Where a 2 mm fibre cord leaves its plug, a sideways tug would kink it and break the glass. A boot is needed to spread that bend. Measure from the back face of the clip that holds the plugs.

- It sits on a metal sleeve, 3.5 mm across from 0.2 to 5.6 mm, with two beads 0.15 mm deep and 0.8 mm wide at 2.4 and 4.0 mm. The boot must stay on by itself.
- Behind that, the cord wears a shrink tube: up to 3.3 mm across at 7.6 mm, 2.7 mm from 10.1 mm on. The boot must not squeeze it.
- A second boot lies alongside, 6.25 mm between centres.
- The boot may reach 35 mm at most.
- Flame rating V-0. Two million a year.

Bending has to start gently at the tail and stiffen toward the plug, so I taper a soft part: 5.3 mm across for the first 6 mm, then down to 4.1 mm at 28.6 mm. That leaves 0.95 mm between neighbouring boots. The material is a V-0 grade of TPE, injection moulded over one core pin that draws out at the wide end.

The bore is 3.35 mm on the 3.5 mm sleeve, and two rings 0.1 mm high sit in its beads, so the boot holds without glue. From 8.6 mm it tapers to 2.9 mm, 0.1 mm a side clear of the shrink tube.

Four rows of 0.5 mm slots in the rear half make it more flexible. Each row leaves two bridges 1.2 mm wide, turned square to those of the row before, so the boot bends in both directions. All the slots open along the mould's pull.

CAD program (CadQuery, mm):

```python
"""Boot. x runs from the plug's nose toward the cord; the clip's back face is at x = 19.6."""

import cadquery as cq

LEAD = 0.3
CLIP_END = 19.6
GROOVE_W = 0.8
GROOVES = (22.0, 23.6)
SLEEVE_D = 3.5
SLEEVE_END = 28.2
BOOT_L, BOOT_D, BOOT_TAIL_D, BOOT_STRAIGHT = 28.6, 5.3, 4.1, 6.0
BOOT_SEAT, BOOT_RING, BOOT_TAIL_BORE = SLEEVE_D - 0.15, 0.1, 2.9  # it grips the sleeve and clears the shrink tube
SLOTS, SLOT_W, BRIDGE = (17.2, 18.8, 22.0, 23.6), 0.5, 1.2
BOOT_END = CLIP_END + BOOT_L


def turned(outline):
    """The round body of an outline of (x, radius)."""
    return cq.Workplane("XY").polyline(outline).close().revolve(360, (0, 0, 0), (1, 0, 0))


def boot_core():
    # Two rings sit in the sleeve's crimp beads
    r, half = BOOT_SEAT / 2, GROOVE_W / 2
    rings = [(at + x, r - dip) for at in GROOVES for x, dip in ((-half, 0), (0, BOOT_RING), (half, 0))]
    return turned([(CLIP_END, 0), (CLIP_END, r + LEAD), (CLIP_END + 2 * LEAD, r), *rings, (SLEEVE_END, r), (BOOT_END, BOOT_TAIL_BORE / 2), (BOOT_END, 0)])


boot = (
    turned([(CLIP_END, 0), (CLIP_END, BOOT_D / 2), (CLIP_END + BOOT_STRAIGHT, BOOT_D / 2), (BOOT_END, BOOT_TAIL_D / 2), (BOOT_END, 0)])
    .faces("|X")
    .edges()
    .fillet(0.25)
    .cut(boot_core())
)

slot = (
    cq.Workplane("YZ")
    .circle(BOOT_D)
    .extrude(SLOT_W / 2, both=True)
    .cut(cq.Workplane("XY").box(SLOT_W, BRIDGE, 3 * BOOT_D))
)
for k, at in enumerate(SLOTS):  # each pair of slots is square to the last
    boot = boot.cut(slot.rotate((0, 0, 0), (1, 0, 0), 90 * k).translate((CLIP_END + at, 0, 0)))

result = boot
```
